Coolant reaches and leaves a processor's nickel-plated copper cold plate through this housing, which also presses the plate down; 5,000 are needed a year. From the middle of the plate's contact face: the 88 x 72 x 3 mm plate carries fins over 47.8 x 36 mm, 6 mm high at their tips, with channels along the 36 mm, under a 2 mm rubber sheet slotted 47 x 4 mm across their middle. M4 nuts with 6.35 mm spigots seat 7 mm up at ±51.3, ±28.6 mm, pull with 250 N each, and sit in clips whose legs, 11.8 mm apart, hook 4.2 mm below that seat. A 1 mm wire hinges on each clip, its axle 7.5 mm up; one end turns down at ±57.7, ±20.8 mm and swings 38° towards the nut. Two hose elbows enter one short end at ±9 mm, 18.5 mm up, with 11.1 mm plugs and 7.5 x 1.5 O-rings, each locked by two 2.5 x 20 mm pins; inhibited glycol at up to 2.5 bar wets plate and housing alike, within 140 x 90 x 45 mm. A 57.5 x 17.5 x 0.46 mm name plate is glued into the top.

The nuts' pull lasts for years, so I choose metal: 6061-T6, sawn from a ribbed extrusion, milled, and hard anodised on its wet faces too, to part it from the copper. Aluminium would still pit at any scratch in that layer, so the plate's nickel and the coolant's inhibitor are needed as well.

The flange is 4 mm thick. Its weakest section is at a clip's slot, 7 mm from the nut: 250 x 7 / 31 mm³ = 56 MPa, a fifth of yield.

A gallery 6 mm wide rings the fins and feeds both ends of the channels; a 6 mm drain lies over the sheet's slot. Only a 1.5 mm land round the drain squeezes the sheet, by 0.4 mm, so the plate is not bowed. At the drain's ends the land runs past the last fin, 23.9 mm out. Nothing backs the sheet there: only its stiffness and the inlet's pressure beneath hold it to the land, and what slips past is untested.

Ten M3 threads hold the plate. A groove 1.5 mm deep squeezes a 2 mm seal cord by a quarter.

The elbow sockets step from 11.2 to 10 mm, so the O-rings pass the pin holes untouched. The pin holes open downward, where the plate shuts them.

The part in FreeCAD (millimetres):

```python
"""Block housing."""

import math
import FreeCAD as App
import Part
from FreeCAD import Vector

NUT_X, NUT_Y = 51.3, 28.6
PLATE_T = 3
FLANGE_W, FLANGE_Z, TAB_L, TAB_W, TAB_NOTCH_W, TAB_NOTCH_X, TAB_NOTCH_R = 78, 7, 118, 34, 8, 53.5, 3
BODY_L, BODY_W, NOSE_L, NOSE_W, BLOCK_H, BODY_R, STEP_R = 80, 70, 93, 38.5, 27, 2, 3.5
GROOVES, GROOVE_PITCH, GROOVE_W, GROOVE_H, SHORT_GROOVES, SHORT_X = 17, 4, 1.6, 1, 5, 31
NAME_L, NAME_W, NAME_R, NAME_T, NAME_GAP = 57.5, 17.5, 2.7, 0.46, 0.2
MICRO_H = 3
FIELD_L = 51
FIELD_W = 36
GALLERY_W = 6
GALLERY_Z = 12
GUIDE_T = 2
GUIDE_SQUEEZE = 0.4
LAND_W = 1.5
DRAIN_X = 21
SEAL_L = 69
SEAL_W = 54
SEAL_R = 9
SEAL_GROOVE_W = 2.7
SEAL_GROOVE_H = 1.5
PLATE_SCREWS = [(x, y) for x in (-30, -10, 10, 30) for y in (-31.5, 31.5)] + [(-39, 0), (39, 0)]
TAP_DEPTH = 6.5
TAP_DRILL_DEPTH = 8.5
WELL_D = 5.5
ELBOW_Y = 9
ELBOW_Z = 18.5
SOCKET_D, SOCKET_L, SEAT_BORE, SEAT_L, SEAT_MOUTH_D, LEAD_IN = 11.2, 7, 10, 11.8, 11, 30  # the O-ring passes the pins' holes untouched
PORT_BORE = 7.7
PIN_X = 3.5
PIN_OFF = 5.3
PIN_HOLE_D = 2.6
PIN_DEPTH = 20.3
STUD_HOLE_D = 6.5
STUD_MOUTH_D = 8
CAGE = 11.8
SNAP_SLOT_W = 2.4
SNAP_SLOT_L = 8
EAR_X = NUT_X + CAGE / 2 - 0.1
WELLS = ((FIELD_L / 2 + GALLERY_W / 2, ELBOW_Y), (DRAIN_X, -ELBOW_Y))


def lathe(points):
    """A body of revolution about z from its (radius, z) corners."""
    outline = Part.makePolygon([Vector(r, 0, z) for r, z in points + points[:1]])
    return Part.Face(outline).revolve(Vector(0, 0, 0), Vector(0, 0, 1), 360)


def block(length, width, z0, z1):
    """A block from z0 to z1, centred on the z axis."""
    return Part.makeBox(length, width, z1 - z0, Vector(-length / 2, -width / 2, z0))


def upright_edges(shape):
    return [e for e in shape.Edges if abs(e.tangentAt(e.FirstParameter).z) > 0.99]


def rounded(length, width, radius, z0, z1):
    """A block from z0 to z1 with rounded upright edges."""
    sharp = block(length, width, z0, z1)
    return sharp.makeFillet(radius, upright_edges(sharp))


def prism(start, steps, z0, z1):
    """A prism from z0 to z1; each step of its outline is a line to [end] or an arc to [middle, end]."""
    edges = []
    here = Vector(start[0], start[1], z0)
    for step in steps:
        points = [here] + [Vector(x, y, z0) for x, y in step]
        curve = Part.Arc(*points) if len(points) == 3 else Part.LineSegment(*points)
        edges.append(curve.toShape())
        here = points[-1]
    return Part.Face(Part.Wire(edges)).extrude(Vector(0, 0, z1 - z0))


def slot(length, width, z0, z1):
    """A round-ended slot along x, length over its ends."""
    r = width / 2
    s = length / 2 - r
    return prism(
        (-s, -r),
        [[(s, -r)], [(s + r, 0), (s, r)], [(-s, r)], [(-s - r, 0), (-s, -r)]],
        z0, z1,
    )


def drilled(d, depth):
    """A blind hole up from z = 0, with the drill's point."""
    return lathe([(0, 0), (d / 2, 0), (d / 2, depth), (0, depth + 0.3 * d)])


def under(tool, points):
    """Copies of a tool at points on the underside."""
    return [tool.translated(Vector(x, y, PLATE_T)) for x, y in points]


GROOVE_YS = [GROOVE_PITCH * (k - GROOVES // 2) for k in range(GROOVES)]
SHORT_YS = GROOVE_YS[(GROOVES - SHORT_GROOVES) // 2:][:SHORT_GROOVES]
PIN_AT = [(NOSE_L / 2 - PIN_X, y + side * PIN_OFF) for _, y in WELLS for side in (1, -1)]
SNAP_SLOT_X = NUT_X - CAGE / 2 + 0.1 - SNAP_SLOT_W / 2
ISLAND_Z = PLATE_T + MICRO_H + GUIDE_T - GUIDE_SQUEEZE
STUDS = [(x, y) for x in (-NUT_X, NUT_X) for y in (-NUT_Y, NUT_Y)]

# flange with its tabs, stud holes and snap slots
flange_t = FLANGE_Z - PLATE_T
notch = rounded(TAB_L - 2 * TAB_NOTCH_X, TAB_NOTCH_W, TAB_NOTCH_R, 0, flange_t)
notch_y = (TAB_W + TAB_NOTCH_W) / 2
stud_hole = Part.makeCylinder(STUD_HOLE_D / 2, flange_t)
snap_slot = slot(SNAP_SLOT_L, SNAP_SLOT_W, 0, flange_t).rotated(Vector(0, 0, 0), Vector(0, 0, 1), 90)
flange = block(2 * EAR_X, FLANGE_W, PLATE_T, FLANGE_Z).fuse(block(TAB_L, TAB_W, PLATE_T, FLANGE_Z))
flange = flange.cut(
    under(notch, [(x, y) for x in (-TAB_L / 2, TAB_L / 2) for y in (-notch_y, notch_y)])
    + under(stud_hole, STUDS)
    + under(snap_slot, [(x, y) for x in (-SNAP_SLOT_X, SNAP_SLOT_X) for y in (-NUT_Y, NUT_Y)])
)

# body and nose, with the inner corners between them rounded
body = (
    rounded(BODY_L, BODY_W, BODY_R, FLANGE_Z, BLOCK_H)
    .fuse(rounded(NOSE_L, NOSE_W, BODY_R, FLANGE_Z, BLOCK_H))
    .removeSplitter()
)
inner_corners = [
    e for e in upright_edges(body)
    if abs(e.CenterOfMass.x) < BODY_L / 2 + 1 and abs(e.CenterOfMass.y) < NOSE_W / 2 + 1
]
body = body.makeFillet(STEP_R, inner_corners)
housing = flange.fuse(body).removeSplitter()

# grooves and name plate recess in the top
long_groove = block(TAB_L, GROOVE_W, BLOCK_H - GROOVE_H, BLOCK_H)
short_groove = slot(20, GROOVE_W, BLOCK_H - GROOVE_H, BLOCK_H)
housing = housing.cut([long_groove.translated(Vector(0, y, 0)) for y in GROOVE_YS if y not in SHORT_YS])
housing = housing.cut([
    short_groove.translated(Vector(side * (SHORT_X + 10), y, 0)) for y in SHORT_YS for side in (-1, 1)
])
housing = housing.cut(
    rounded(NAME_L + 2 * NAME_GAP, NAME_W + 2 * NAME_GAP, NAME_R + NAME_GAP, BLOCK_H - NAME_T, BLOCK_H)
)

# room for fins and flow guide; the inlet gallery rings the fins
island = block(FIELD_L, FIELD_W, ISLAND_Z, GALLERY_Z)
housing = housing.cut(
    rounded(FIELD_L + 2 * GALLERY_W, FIELD_W + 2 * GALLERY_W, GALLERY_W, PLATE_T, GALLERY_Z).cut(island)
)

# only a narrow land round the drain squeezes the guide, so the plate stays flat
land_r = GALLERY_W / 2 + LAND_W
corner = GALLERY_W / 2
mid = land_r * math.sqrt(0.5)
corner_mid = corner * math.sqrt(0.5)
relief_back = prism(
    (-FIELD_L / 2, 0),
    [
        [(-FIELD_L / 2, FIELD_W / 2)],
        [(FIELD_L / 2, FIELD_W / 2)],
        [(FIELD_L / 2, 0)],
        [(DRAIN_X + mid, mid), (DRAIN_X, land_r)],
        [(-DRAIN_X, land_r)],
        [(-DRAIN_X - mid, mid), (-FIELD_L / 2, 0)],
    ],
    ISLAND_Z, ISLAND_Z + GUIDE_SQUEEZE,
)
relief_front = prism(
    (-FIELD_L / 2, 0),
    [
        [(-FIELD_L / 2, -FIELD_W / 2)],
        [(FIELD_L / 2, -FIELD_W / 2)],
        [(FIELD_L / 2, -ELBOW_Y)],
        [(DRAIN_X, -ELBOW_Y - land_r), (DRAIN_X - land_r, -ELBOW_Y)],
        [(DRAIN_X - land_r, -land_r - corner)],
        [
            (DRAIN_X - land_r - corner + corner_mid, -land_r - corner + corner_mid),
            (DRAIN_X - land_r - corner, -land_r),
        ],
        [(-DRAIN_X, -land_r)],
        [(-DRAIN_X - mid, -mid), (-FIELD_L / 2, 0)],
    ],
    ISLAND_Z, ISLAND_Z + GUIDE_SQUEEZE,
)
housing = housing.cut(relief_back).cut(relief_front)

# the drain lies over the middle of the fins
drain_r = GALLERY_W / 2
drain_mid = drain_r * math.sqrt(0.5)
drain = prism(
    (-DRAIN_X, -drain_r),
    [
        [(DRAIN_X - drain_r, -drain_r)],
        [(DRAIN_X - drain_r, -ELBOW_Y)],
        [(DRAIN_X, -ELBOW_Y - drain_r), (DRAIN_X + drain_r, -ELBOW_Y)],
        [(DRAIN_X + drain_r, 0)],
        [(DRAIN_X + drain_mid, drain_mid), (DRAIN_X, drain_r)],
        [(-DRAIN_X, drain_r)],
        [(-DRAIN_X - drain_r, 0), (-DRAIN_X, -drain_r)],
    ],
    PLATE_T, GALLERY_Z,
)
housing = housing.cut(drain)

# seal groove
seal_outer, seal_inner = [
    rounded(SEAL_L + grow, SEAL_W + grow, SEAL_R + grow / 2, PLATE_T, PLATE_T + SEAL_GROOVE_H)
    for grow in (SEAL_GROOVE_W, -SEAL_GROOVE_W)
]
housing = housing.cut(seal_outer.cut(seal_inner))

# holes from below
screw_hole = lathe([
    (0, 0), (3 / 2, 0), (3 / 2, TAP_DEPTH), (2.5 / 2, TAP_DEPTH),
    (2.5 / 2, TAP_DRILL_DEPTH), (0, TAP_DRILL_DEPTH + 0.3 * 2.5),
])
stud_mouth = lathe([(0, 0), (STUD_MOUTH_D / 2, 0), (STUD_MOUTH_D / 2 - 1, 1), (0, 1)])
housing = housing.cut(under(screw_hole, PLATE_SCREWS))
housing = housing.cut(under(drilled(WELL_D, ELBOW_Z - PLATE_T + 1), WELLS))
housing = housing.cut(under(drilled(PIN_HOLE_D, PIN_DEPTH), PIN_AT))  # the pins lie loose, shut in by the cold plate
housing = housing.cut(under(stud_mouth, STUDS))

# elbow sockets, each with its port bored in to the well
lead_l = (SEAT_MOUTH_D - SEAT_BORE) / 2 / math.tan(math.radians(LEAD_IN))
for x, y in WELLS:
    port_l = NOSE_L / 2 - x
    socket = lathe([
        (0, 0),
        (SOCKET_D / 2, 0),
        (SOCKET_D / 2, SOCKET_L),
        (SEAT_MOUTH_D / 2, SOCKET_L),
        (SEAT_BORE / 2, SOCKET_L + lead_l),
        (SEAT_BORE / 2, SEAT_L),
        (PORT_BORE / 2, SEAT_L),
        (PORT_BORE / 2, port_l),
        (0, port_l + 0.3 * PORT_BORE),
    ])
    housing = housing.cut(
        socket.rotated(Vector(0, 0, 0), Vector(0, 1, 0), -90).translated(Vector(NOSE_L / 2, y, ELBOW_Z))
    )

result = housing.removeSplitter()
Part.show(result)
```
